Two cross tubes of the frame lie in the path of the spent laser beam and of falling slag. I want a shield over each that burns in their place and can be renewed by hand.

Datum: the top edge of the comb, a steel plate 6 mm thick that stands upright along the middle of the tube.

- Cross tube: 50 mm wide, top 30 mm below the datum.
- Slats: 20 loose upright strips, 2 mm thick, crossing the comb at 80 mm pitch, the outer ones 760 mm from the middle. They drop into the comb from above, and their lower edges lie 20 mm below the datum.
- Hoppers: they catch slag from 26.5 mm outwards on both sides of the comb's middle.
- Bed sides: 1584 mm apart.

Plate is cut 44.5 mm above the datum. Slag must run off, not pile up. 160 a year for new machines, spares besides.

I make it a loose roof of 2 mm DC01 that sits astride the comb. It is laser-cut flat, folded once along the ridge and blackened, since paint would burn.

The ridge has an inner radius of 7 mm and rests on the comb's two top edges. Each side falls 40 degrees from the vertical, so slag slides off. The eaves hang 34 mm below the comb's top, 4 mm lower than the top of the tube. They stand 32 mm out from the middle: 7 mm clear of the tube and over the hoppers.

Twenty slots cross the ridge for the slats. They are 4 mm wide, 1 mm to spare on each side, and reach 22 mm down on the sheet's inner face. Their ends are square to the slope, so on the outer face they stop at 20.7 mm, which is still 0.7 mm below the slats. The lowest 12 mm of each side stay whole and hold the piece together.

The slats keep it in place, so it needs no screws: lift them out and it comes away. At 1580 mm it has 2 mm free at each end.

CAD program (build123d, mm):

```python
"""Slag cap. Its ridge lies on a comb whose top is z = 0; the slats pass through its slots and keep it there."""

from math import cos, radians, sin, sqrt, tan
from build123d import *

SLAT_T = 2
SLATS = range(-760, 761, 80)
BED_CLEAR = 1584  # between the bed's sides
COMB_T = 6
SLAG_CAP, SLAG_CAP_T, SLAG_CAP_L, SLAG_CAP_SLOT = (7, 40, 34), 2, BED_CLEAR - 4, (SLAT_T + 2, 22)  # ridge radius, half angle, height: loose roofs over the two cross members in the cutting field
UP = (0, 0, 1)
CUT = Mode.SUBTRACT


def outline(points):
    with BuildSketch() as face:
        Polygon(*points, align=None)
    return face.sketch


def bent(points, t, r=None):
    """The section of a sheet that lies to the left of a line, bent at an inner radius of r, or of one thickness."""
    line, r = [Vector(p) for p in points], r or t
    sides = [Vector(UP).cross(b - a).normalized() for a, b in zip(line, line[1:])]
    pairs = list(zip([sides[0], *sides], [*sides, sides[-1]]))
    other = [p + (m + n) * (t / (1 + m.dot(n))) for p, (m, n) in zip(line, pairs)]
    with BuildSketch() as section:
        Polygon(*line, *other[::-1], align=None)
        for p, q, (m, n) in list(zip(line, other, pairs))[1:-1]:
            outer, inner = (p, q) if m.cross(n).Z > 0 else (q, p)
            fillet(section.vertices().sort_by_distance(inner)[0], r)
            fillet(section.vertices().sort_by_distance(outer)[0], r + t)
    return section.sketch


(r, angle, high), (wide, deep) = SLAG_CAP, SLAG_CAP_SLOT
apex = r / sin(radians(angle)) - sqrt(r ** 2 - (COMB_T / 2) ** 2)
eaves, foot = [Vector((apex + z) * tan(radians(angle)), -z) for z in (high, deep)]
out = Vector(cos(radians(angle)), sin(radians(angle))) * 2 * SLAG_CAP_T
half = [(p.X, p.Y) for p in (foot - out, foot + out, foot + out + (0, high))]
with BuildPart() as part:
    extrude(Plane.YZ * bent([(-eaves.X, -high), (0, apex), (eaves.X, -high)], SLAG_CAP_T, r), SLAG_CAP_L / 2, both=True)
    for x in SLATS:
        extrude(Plane.YZ.offset(x) * outline(half + [(-y, z) for y, z in half[::-1]]), wide / 2, both=True, mode=CUT)

result = part.part
```
